A steel connector panel on a robot's base, 100 x 116 mm with R4 corners, needs a seal against splashes (IP54) where it meets the plastic wall behind. From the panel's centre, the wall has an 80 x 96 mm opening with R4 corners and four round stops, 6.5 mm across, at (±45, ±53), through which the panel's screws pass into threaded inserts in blind holes; the stops hold panel and wall 1.35 mm apart. The panel comes off for service now and then, and 100 seals are used a year.

The stops fix the gap at 1.35 mm, so the material only has to spring back and close its own pores. I use closed-cell foam 2 mm thick, which is squeezed by (2 - 1.35) / 2 = a third. The screws then work against the stops, not against the foam.

It is one frame cut from sheet, with no joints at the corners to leak. It follows the panel outside and the opening inside, so it is 10 mm wide along the sides. The holes are 7 mm, 0.25 mm clear of the stops all round, so the foam lies flat.

Only 1.5 mm is left between a hole and the outer edge, which tears easily in handling. The seal doesn't depend on it: inside each hole at least 5 mm of foam separates the screw from the opening.

The model, in CadQuery:

```python
"""Panel gasket."""

import cadquery as cq

GASKET_T = 2
PANEL_W = 100
PANEL_H = 116
PANEL_R = 4
PANEL_EDGE = 5
PANEL_STOP_D = 6.5


def corners(x, y):
    return [(x, y), (-x, y), (-x, -y), (x, -y)]


PANEL_SCREWS = corners(PANEL_W / 2 - PANEL_EDGE, PANEL_H / 2 - PANEL_EDGE)


def rounded_plate(width, height, thickness):
    return (
        cq.Workplane("XY")
        .box(width, height, thickness, centered=(True, True, False))
        .edges("|Z")
        .fillet(PANEL_R)
    )


def panel_sheet(thickness, hole):
    return (
        rounded_plate(PANEL_W, PANEL_H, thickness)
        .faces(">Z")
        .workplane(origin=(0, 0, thickness))
        .pushPoints(PANEL_SCREWS)
        .hole(hole)
    )


window = rounded_plate(PANEL_W - 4 * PANEL_EDGE, PANEL_H - 4 * PANEL_EDGE, GASKET_T)
gasket = panel_sheet(GASKET_T, PANEL_STOP_D + 0.5).cut(window)

result = gasket
```
